One of two parallel rods that drive and carry the moving frame of an air slide. Datum: mid-length, z along the rod.

- Two LM10UU ball bushings, 139 mm apart; travel ±25 mm.
- End plates, 13 mm thick, with inner faces at z ±129 and 8 H7 seats. M8 × 0.75 nuts, 3 mm high, sit in recesses 3.5 mm deep; nothing may pass the outer faces. A set screw presses on the rod 3.5 mm into each plate.
- An aluminium piston, z ±10, is swaged on at z 0 over an O-ring of 8 mm bore and 1.2 mm cord. Thrust 184 N at proof pressure.
- Air must pass from the cylinder on one side of the piston to M5 ports in both ends.
- Each end carries 7.4 N of payload and may sag 0.1 mm; stops pull with 0.26 kN.
- 2,400 a year.

Balls running on the rod need a hard surface, so it is 100Cr6, induction hardened, ground and hard chromed. Tube saves drilling the 4 mm air passage through 284 mm of steel.

The bushings want 10 g6 over the finished chrome. With 15 µm a side, the rod is ground to 9.965 mm first. At 10 mm across it sags about 0.05 mm at the worst end of travel.

At each end an 8 mm spigot, 0.02 mm under size, locates the plate, and a shoulder takes the nut's clamping force. An undercut lets the grinding wheel run out there. A 15° cone before the shoulder helps seals ride up.

In the middle, one groove holds the O-ring. Two more, 9 mm across, begin 8 mm from the centre; the piston's sleeves lock on their inner flanks, at 184 N / 14 mm² = 13 MPa. A 2 mm radial hole at z 13 lets air in just beyond the piston.

The model, in build123d:

```python
"""Piston rod."""

import math
from build123d import *

ROD_D = 10
PITCH = {2.5: 0.45, 3: 0.5, 4: 0.7, 5: 0.8, 6: 1.0, 8: 0.75, 10: 1.0}  # M8 and M10 are fine threads
BREAK = 0.3  # chamfer on edges and on the mouths of holes
LEAD_IN = 0.5
PORT_THREAD = 5
PLATE_T = 13
PLATE_SPAN = 258
SEAT_EDGE = 0.2  # chamfer on the mouths of the M5 ports
RELIEF_D, RELIEF_L = 6.9, 1.2  # behind the M8 threads of stoppers and rods
ROD_FIT = 0.005  # over the chrome the rod is 10 g6, this far under size at its largest: the shaft for an LM10UU
ROD_CHROME = 0.015  # a side, as plated; the superfinish only smooths it
ROD_PLAY = ROD_FIT + 2 * ROD_CHROME  # ground h5 this far under size before plating
ROD_LEAD, ROD_LEAD_ANGLE = 0.25, 15  # the rod seals ride up this cone at each shoulder
ROD_L = PLATE_SPAN + 2 * PLATE_T
ROD_BORE = 4  # the rods are air passages too
ROD_THREAD_DEPTH, ROD_DRILL_DEPTH = 7, 9  # M5 x 0.8 spare ports
SPIGOT_D, SPIGOT_PLAY = 8, 0.02  # ground in one holding with the running diameter
UNDERCUT_D, UNDERCUT_L = 7.5, 1.2  # the wheel's run-out at each shoulder
END_THREAD_L = 3.8
INNER_GROOVE_D, INNER_GROOVE_W = 8.1, 1.6
SWAGE_GROOVE_D, SWAGE_FROM, SWAGE_TO = 9, 8, 10.5  # the inner flanks take the thrust; the sleeves end 0.5 short of the outer ones
AIR_HOLE_D, AIR_HOLE_AT = 2, 13
ROD_LEAD_L = ROD_LEAD / math.tan(math.radians(ROD_LEAD_ANGLE))
SPIGOT_L = PLATE_T - END_THREAD_L - RELIEF_L
SIDES = (-1, 1)


def mouths(facing, *points):
    """Places for holes in a face that looks along `facing`."""
    return Locations(*[Plane(origin=p, z_dir=facing).location for p in points])


def plain_hole(d, depth, edge=BREAK):
    CounterSinkHole(d / 2, d / 2 + edge, depth, 90)


def tapped_hole(d, thread_depth, drill_depth=None, edge=BREAK):
    plain_hole(d, thread_depth, edge)
    if drill_depth:
        Hole((d - PITCH[d]) / 2, drill_depth)


def half_section(*corners):
    """The sketch of a turned piece, from its corners as (diameter, z)."""
    with BuildSketch(Plane.XZ) as sketch:
        with BuildLine():
            Polyline(*[(d / 2, z) for d, z in corners], close=True)
        make_face()
    return sketch.sketch


d, spigot, shoulder, end = ROD_D - ROD_PLAY, SPIGOT_D - SPIGOT_PLAY, PLATE_SPAN / 2, ROD_L / 2
half = [
    (INNER_GROOVE_D, INNER_GROOVE_W / 2), (d, INNER_GROOVE_W / 2),
    (d, SWAGE_FROM), (SWAGE_GROOVE_D, SWAGE_FROM), (SWAGE_GROOVE_D, SWAGE_TO), (d, SWAGE_TO),
    (d, shoulder - ROD_LEAD_L), (d - 2 * ROD_LEAD, shoulder),
    (UNDERCUT_D, shoulder), (UNDERCUT_D, shoulder + UNDERCUT_L), (spigot, shoulder + UNDERCUT_L), (spigot, shoulder + SPIGOT_L),
    (RELIEF_D, shoulder + SPIGOT_L), (RELIEF_D, end - END_THREAD_L), (SPIGOT_D, end - END_THREAD_L),
    (SPIGOT_D, end - LEAD_IN), (SPIGOT_D - 2 * LEAD_IN, end), (ROD_BORE, end),
]
with BuildPart() as rod:
    revolve(half_section(*half, *[(across, -z) for across, z in reversed(half)]), Axis.Z)
    for side in SIDES:
        with mouths((0, 0, side), (0, 0, side * end)):
            tapped_hole(PORT_THREAD, ROD_THREAD_DEPTH, ROD_DRILL_DEPTH, SEAT_EDGE)
    with mouths((1, 0, 0), (d / 2, 0, AIR_HOLE_AT)):
        Hole(AIR_HOLE_D / 2, d / 2)

result = rod.part
```
